A robot joint's plastic cap closes on a slanted rim, and this seal keeps dust and splashes out between them. The rim is a cut at 20° through a round housing 90.4 mm across, with a wall 2.2 to 3.1 mm thick. The cap has a rebate over that rim, 1.2 mm deep and drafted from 45.51 down to 45.45 mm radius as seen along the joint's axis. When its three screws are tight, it leaves 2.0 mm between the rim and the rebate's floor, and 0.75 mm between the rim and the cap's edge. The cap comes off for service and goes back on the same seal. Light plastic means the seal must not push hard. 4,000 a year.

Soft closed-cell foam seals with little force and springs back after the cap has been off. The sheet is 3 mm thick, so the 2.0 mm gap squeezes it by a third.

Cut at 20°, the round rim becomes an ellipse, and the flat ring is cut to that shape so that it lies down without stretching. Its outside is 90.8 mm across one way and 90.8 / cos 20° = 96.6 mm the other. Seen along the joint's axis that is 45.4 mm radius, against the rebate's 45.45 mm. The die cuts square to the sheet, so the ring's edge leans 20° from the rebate's wall, or 0.4 mm over the rebate's depth. Soft foam gives that much, and the rebate holds the ring in place while the cap is fitted. It is 3.1 mm wide in the same view and covers nearly all of the rim.

A steel-rule die cuts it from sheet in one stroke, with no draft and no second operation.

The model, in CadQuery:

```python
"""Large gasket, drawn flat and unsqueezed: z is square to the sheet, 20 degrees off the joint's axis, and x runs up the rim's slope."""

import math
import cadquery as cq

d = 90  # housing
slope = 20  # of the rim, which rises toward the port
r = d / 2

GASKET = 3
GASKET_W = 3.1
GASKET_OUT = 0.4

outer = r + GASKET_OUT
inner = outer - GASKET_W
stretch = 1 / math.cos(math.radians(slope))

gasket = (
    cq.Workplane("XY")
    .ellipse(outer * stretch, outer)
    .ellipse(inner * stretch, inner)
    .extrude(GASKET)
)

result = gasket
```
